A drone's camera mount hangs on an aluminium tube, 7.96 mm outside and 5 mm inside, that is pushed through two ball bearings of 8 mm bore and secured behind the second by a hand nut with an M5 thread. This piece closes the tube's end and takes that nut. It goes through both bearings first, unseen by the user, so it must find its own way in. The nut has to tighten firmly on this piece, centred, with its face 0.8 mm beyond the tube's end, so that the bearings are not clamped; its inside will be cut to match. It must not shake loose. In a hard landing the 0.8 kg payload may pull with 63 N. One per aircraft makes 250 a year.

All its faces are round about one axis, so it is turned, in 7075-T6 for the sake of the thread.

A spigot of 4.8 mm, 12 mm long, is bonded into the tube's 5 mm bore. Over π × 4.8 × 12 = 181 mm² of glue, 63 N is only 0.35 MPa. Outside the tube comes a 7.8 mm collar, slightly smaller than the tube, so that it doesn't catch in a bearing itself. Behind it the tube's end stands 0.08 mm proud all round, and a square edge there can catch on the way in. The tube's outer edge must therefore get a 0.2 mm chamfer before this piece is bonded in.

The collar is 0.8 mm long and ends where the nut's face has to be. From there a cone, 30° to the axis, runs down to the M5 stud. It does two jobs: it leads the tube into the bearings, and it centres and stops the nut without loading them.

Between cone and thread is a groove, 3.8 mm in diameter and 2 mm wide. It relieves the thread and holds an O-ring that brakes the nut. Even there 63 N makes under 6 MPa. The thread is 11 mm long.

The part in FreeCAD (millimetres):

```python
"""Rod end. An M5 stud bonded into the rod; its cone leads the rod into the bearings and is the nut's seat"""

import math
import FreeCAD as App
import Part
from FreeCAD import Vector

REAR_X = -106
ROD_D, ROD_WALL, ROD_L, ROD_SEAT = 8, 1.5, 132, 15
ROD_PLAY = 0.5
FLANGE_T = 0.8
ROD_CONE, ROD_STUD, ROD_SPIGOT, ROD_RELIEF = 30, 13, 12, (3.8, 2)
GEAR_X = 6.5
GEAR_FACE = 4


def sin(degrees):
    return math.sin(math.radians(degrees))


def cos(degrees):
    return math.cos(math.radians(degrees))


ROD_BACK = GEAR_X + GEAR_FACE + ROD_SEAT - ROD_L
ROD_NUT_FACE = REAR_X - FLANGE_T - ROD_PLAY
ROD_COLLAR, ROD_COLLAR_R = ROD_BACK - ROD_NUT_FACE, ROD_D / 2 - 0.1
ROD_SHOULDER = ROD_COLLAR + (ROD_COLLAR_R - 2.5) * cos(ROD_CONE) / sin(ROD_CONE)


def half_section(points):
    """Radius and height of a round piece, to revolve about z."""
    return Part.Face(Part.makePolygon([Vector(r, 0, z) for r, z in points + points[:1]]))


ROD_END_SPIGOT = [(ROD_D / 2 - ROD_WALL - 0.6, -ROD_SPIGOT), (ROD_D / 2 - ROD_WALL - 0.1, 0.5 - ROD_SPIGOT), (ROD_D / 2 - ROD_WALL - 0.1, 0), (ROD_COLLAR_R, 0)]
ROD_END_STUD = [(ROD_COLLAR_R, ROD_COLLAR), (2.5, ROD_SHOULDER), (2.5, ROD_SHOULDER + ROD_STUD - 0.6), (1.9, ROD_SHOULDER + ROD_STUD)]

end = half_section([(0, -ROD_SPIGOT), *ROD_END_SPIGOT, *ROD_END_STUD, (0, ROD_SHOULDER + ROD_STUD)])
end = end.revolve(Vector(0, 0, 0), Vector(0, 0, 1), 360)

# relief of the thread, and groove for the O-ring
shoulder = Vector(0, 0, ROD_SHOULDER)
relief = Part.makeCylinder(ROD_D / 2, ROD_RELIEF[1], shoulder)
relief = relief.cut(Part.makeCylinder(ROD_RELIEF[0] / 2, ROD_RELIEF[1], shoulder))
end = end.cut(relief).removeSplitter()

result = end
Part.show(result)
```
